This body carries everything inside a mains-fed high-voltage supply, earths it, and admits air beneath the transformer while remaining an IEC 61010-1 fire enclosure; 500 a year, indoors, up to 80% humidity. With x from the midline, y from the front panel's face and z from the floor's underside, M3 screws hold a 200 mm wide cover on z=72.5 at x=±92, y=19.5/140.5/261.5, a front panel at y=3 and a rear panel at y=276.5, both at x=±92, z=35/58, and the rear also at x=12, z=8; the front ones are studs with 4.5 mm collars and carry the hanging unit, 55 N acting 120 mm behind the panel. The floor takes M4 screws for feet at (±70, 27/260) and transformer rails at (26±50, 91±40), M3 for insulators at (34±26, 199±50), and 5.4 mm press-in standoffs at (-80/-26, 168.5/254.5) and (-82/-52, 52.5/145.5).

One earthed body has to join two panels, a cover and many floor fixings. A single 1.5 mm DC01 sheet, laser cut, folded and zinc plated, forms floor, walls and 14 mm top flanges, so no joint interrupts the earth path between them.

Four wall tabs and a rear floor lip take the panels. Notches 2 mm wide and 3.5 mm deep beside each let it fold without tearing the sheet. With the floor's edge bearing on the panel, each stud pulls 55 x 120 / (2 x (58² + 35²)) = 0.72 N per mm of its height: 42 N above, 25 N below. On a 35 mm wide tab that gives 67 x 7.25 / (35 x 1.5² / 6) = 37 MPa at the wall, against a yield of at least 140 MPa.

Cover and rear panel get 4.2 mm holes for M3 clinch nuts, because 1.5 mm of sheet would hold only three threads. The front tabs have 5.8 mm holes that clear the studs' collars. Under the transformer, 110 holes admit air; at 2 mm they suit a fire enclosure's floor.

The model, in CadQuery:

```python
"""Tray."""

import cadquery as cq

CLEAR = {3: 3.4, 4: 4.5}  # clearance holes
CLINCH_HOLE = {3: 4.2, 4: 5.4}
CASE_W, CASE_H, CASE_D = 200, 74, 275  # 78.8 over the screw heads: with its feet off it passes a rack adapter's opening of 80
SHEET, BEND_R, FLANGE, HOLE_INSET, RELIEF_W, RELIEF_D = 1.5, 1, 14, 8, 2, 3.5
PANEL_T = 3
REAR = PANEL_T + CASE_D
TRAY_H, TRAY_END = CASE_H - SHEET, REAR - SHEET
FLANGE_X = CASE_W / 2 - HOLE_INSET
FLOOR_LIPS = [(TRAY_END, -16, 70)]  # end, from x, to x
WALL_TABS = [(end, 29, 64) for end in (PANEL_T, TRAY_END)]  # end, from height, to height
WALL_FIXINGS = [(side * FLANGE_X, v) for side in (-1, 1) for v in (-2, 21)]  # a driver reaches them along the walls
CASE_Y, COVER_PITCH = PANEL_T + CASE_D / 2, 121
COVER_SCREWS = [(side * FLANGE_X, CASE_Y + k * COVER_PITCH) for side in (-1, 1) for k in (-1, 0, 1)]
FLOOR_VENT_D, FLOOR_VENT_PITCH = 2, 6  # a fire enclosure's floor, IEC 61010-1
FEET = [(x, y) for x in (-70, 70) for y in (27, 260)]
STUD_HOLE = 5.8
CORE_AT = (26, 91)
CORE_LEG = 40
YOKE, WINDOW_W, WINDOW_L = CORE_LEG / 2, CORE_LEG / 2, 1.5 * CORE_LEG
CORE_W, CORE_L = 2 * (CORE_LEG + WINDOW_W), WINDOW_L + 2 * YOKE
BOLT_X, BOLT_Y = (CORE_W - YOKE) / 2, (CORE_L - YOKE) / 2
CORE_BOLTS = [(CORE_AT[0] + i * BOLT_X, CORE_AT[1] + j * BOLT_Y) for i in (-1, 1) for j in (-1, 1)]
FLOOR_VENTS = [(CORE_AT[0] + i * FLOOR_VENT_PITCH, CORE_AT[1] + j * FLOOR_VENT_PITCH) for i in range(-5, 6) for j in range(-7, 3)]
HV_AT = (34, 199)
HV_HOLES = [(x, y) for x in (-26, 26) for y in (-50, 50)]
HV_MOUNTS = [(HV_AT[0] + x, HV_AT[1] + y) for x, y in HV_HOLES]
CONTROL_D = 122
CONTROL_AT = (-50, TRAY_END - 1 - CONTROL_D / 2)
LOGIC_HOLES = [(x, y) for x in (-30, 24) for y in (-46, 40)]
TONGUE_HOLES = [(x, y) for x in (-32, -2) for y in (-162, -69)]
CONTROL_MOUNTS = [(CONTROL_AT[0] + x, CONTROL_AT[1] + y) for x, y in LOGIC_HOLES + TONGUE_HOLES]
FLOOR_HOLES = {FLOOR_VENT_D: FLOOR_VENTS, CLEAR[3]: HV_MOUNTS, CLEAR[4]: CORE_BOLTS, CLINCH_HOLE[4]: FEET + CONTROL_MOUNTS}
REAR_SCREWS = [*WALL_FIXINGS, (12, HOLE_INSET - CASE_H / 2)]


def tab(width):
    """A flange that is folded up at y = 0 from sheet that lies toward +y."""
    outer_r = BEND_R + SHEET
    return (
        cq.Workplane("YZ")
        .moveTo(RELIEF_D, 0)
        .lineTo(outer_r, 0)
        .tangentArcPoint((0, outer_r), relative=False)
        .lineTo(0, FLANGE)
        .lineTo(SHEET, FLANGE)
        .lineTo(SHEET, outer_r)
        .tangentArcPoint((outer_r, SHEET), relative=False)
        .lineTo(RELIEF_D, SHEET)
        .close()
        .extrude(width / 2, both=True)
    )


seats = [(((a + b) / 2, y, 0), (0, 0, 1), b - a) for y, a, b in FLOOR_LIPS]
seats += [((side * CASE_W / 2, y, (a + b) / 2), (-side, 0, 0), b - a) for y, a, b in WALL_TABS for side in (-1, 1)]

tray = (
    cq.Workplane("XZ", origin=(0, PANEL_T, TRAY_H / 2))
    .rect(CASE_W, TRAY_H)
    .extrude(PANEL_T - TRAY_END)
    .edges("|Y")
    .fillet(BEND_R + SHEET)
    .faces("<Y or >Y")
    .shell(-SHEET)
)
tray = tray.cut(
    cq.Workplane("XZ", origin=(0, PANEL_T, TRAY_H))
    .rect(CASE_W - 2 * FLANGE, FLANGE)
    .extrude(PANEL_T - TRAY_END)
)

for at, inward, width in seats:
    along = cq.Vector(0, 1 if at[1] == PANEL_T else -1, 0).cross(cq.Vector(*inward))
    seat = cq.Plane(origin=at, xDir=along, normal=inward)
    tray = tray.cut(cq.Workplane(seat).box(width + 2 * RELIEF_W, 2 * RELIEF_D, 2 * SHEET))
    tray = tray.union(cq.Workplane(obj=tab(width).val().moved(cq.Location(seat))))

for d, places in FLOOR_HOLES.items():
    tray = tray.cut(cq.Workplane("XY").pushPoints(places).circle(d / 2).extrude(SHEET))

tray = tray.cut(
    cq.Workplane("XY", origin=(0, 0, TRAY_H))
    .pushPoints(COVER_SCREWS)
    .circle(CLINCH_HOLE[3] / 2)
    .extrude(-SHEET)
)
tray = tray.cut(
    cq.Workplane("XZ", origin=(0, PANEL_T, CASE_H / 2))
    .pushPoints(WALL_FIXINGS)
    .circle(STUD_HOLE / 2)
    .extrude(-SHEET)
)
tray = tray.cut(
    cq.Workplane("XZ", origin=(0, TRAY_END, CASE_H / 2))
    .pushPoints(REAR_SCREWS)
    .circle(CLINCH_HOLE[3] / 2)
    .extrude(SHEET)
)

result = tray
```
